Design a 3,800 mm straight length of track for an overhead carrier, 100 a year. It continues a monorail 180 mm high and 60 wide and may weigh 10 kg/m.

Datum: middle of section and length; x across, y along, z up.

- Wheels 45 wide run on top, 2 kN each.
- Guide rollers 20 high run on both side edges, centred at z = ±77.
- Hanger feet sit on the −x side every 600 mm from the middle, seven in all, each with four M8 threads at y ±32, z ±20.
- Conductor bars run on the +x side with their backs at x = 8. Their clips, 110 high, sit every 850 mm from the middle, five in all, each with M5 screws at z = ±49.
- An M5 earth stud: y = 1,875, z = −30.
- End stops hang underneath on M8 screws at x = ±14, y = ±1,742, ±1,802 and ±1,862. A strike brings 11 kN along the track.

The section is constant over 3.8 m and weight is limited, so I extrude it in 6063-T6, saw it and drill it in a jig. Its 2,960 mm² weigh 8.0 kg/m; steel would weigh 23.

The rollers need a running face, so each flange edge has a lip 25 high and 8 thick. Between its 2 mm rounds, 21 mm stay flat for the 20 mm roller. The lips leave 130 mm of web free, enough for the 110 mm clips.

The web is 8 thick, so the bars' backs clear it by only 4 mm. The hanger screws therefore go in from that side with countersunk heads, 4.5 deep. The flanges are 10 thick, which gives the end stops' M8 screws 10 mm of thread.

Bending is no issue: 2 kN in the middle of a 600 mm span is 300 N m, and on 155,000 mm³ that is 1.9 MPa.

The model, in CadQuery:

```python
"""Rail."""

import cadquery as cq

CLEAR = {3: 3.4, 4: 4.5, 5: 5.5, 6: 6.6, 8: 9, 10: 11, 12: 13.5, 14: 15.5}  # ISO 273 clearance holes
TRAVEL = 900  # each way on this section of track
TROLLEY_Y = 350
RAIL_H, RAIL_W, RAIL_L = 180, 60, 3800
RAIL_WEB, RAIL_FLANGE, RAIL_LIP_T, RAIL_LIP_H = 8, 10, 8, 25
HANGER_YS = [600 * k for k in range(-3, 4)]
HANGER_FOOT_HOLES = (64, 40)
BAR_L = RAIL_L - 100
CLIP_YS, CLIP_SCREW_Z = [850 * k for k in range(-2, 3)], 49
RAIL_EARTH = (BAR_L / 2 + 25, -30)
DAMPER_STROKE = 75
DAMPER_NOSE = 15
DAMPER_BUTTON = (35, 25)
STOP_PLATE = (112, 84, 12)
STOP_SCREWS = [(x, y) for x in (-14, 14) for y in (25, 85, 145)]  # 2 kN of shear and of pull on each at most
FOOT_HALF = 120
BUFFER_L = 40
BUMPER_L = 180


def grid(dx, dy):
    return [(s * dx / 2, t * dy / 2) for s in (-1, 1) for t in (-1, 1)]


def mirrored(*corners):
    """The right half of an outline, with its left half."""
    return [*corners, *((-x, y) for x, y in reversed(corners))]


DAMPER_Y = TRAVEL + TROLLEY_Y + FOOT_HALF + BUMPER_L + BUFFER_L + DAMPER_BUTTON[1] + DAMPER_STROKE
STOP_Y = DAMPER_Y + DAMPER_NOSE + STOP_PLATE[2]


def make_rail():
    x, z, web = RAIL_W / 2, RAIL_H / 2, RAIL_WEB / 2
    upper = [(web, z - RAIL_FLANGE), (x - RAIL_LIP_T, z - RAIL_FLANGE), (x - RAIL_LIP_T, z - RAIL_LIP_H), (x, z - RAIL_LIP_H), (x, z)]
    lower = [(u, -v) for u, v in reversed(upper)]
    rail = cq.Workplane("XZ").polyline(mirrored(*lower, *upper)).close().extrude(RAIL_L / 2, both=True)
    rail = rail.edges("|Y").filter(lambda e: abs(e.Center().x) > web + 1).fillet(2)
    rail = rail.edges("|Y").filter(lambda e: abs(e.Center().x) < web + 1).fillet(4)

    # Holes through the web
    hanger_screws = [(y + u, v) for y in HANGER_YS for u, v in grid(*HANGER_FOOT_HOLES)]
    clip_screws = [(y, s * CLIP_SCREW_Z) for y in CLIP_YS for s in (-1, 1)]
    rail = (
        rail.copyWorkplane(cq.Workplane("YZ", origin=(web, 0, 0)))
        .pushPoints(hanger_screws)
        .cskHole(CLEAR[8], 18, 90)
    )
    rail = (
        rail.copyWorkplane(cq.Workplane("YZ", origin=(web, 0, 0)))
        .pushPoints([*clip_screws, RAIL_EARTH])
        .hole(5)
    )

    # Stop screws through the lower flange
    stop_screws = (
        cq.Workplane("XY", origin=(0, 0, -z))
        .pushPoints([(u, s * (STOP_Y + v)) for u, v in STOP_SCREWS for s in (-1, 1)])
        .circle(8 / 2)
        .extrude(RAIL_FLANGE)
    )
    return rail.cut(stop_screws)


result = make_rail()
```
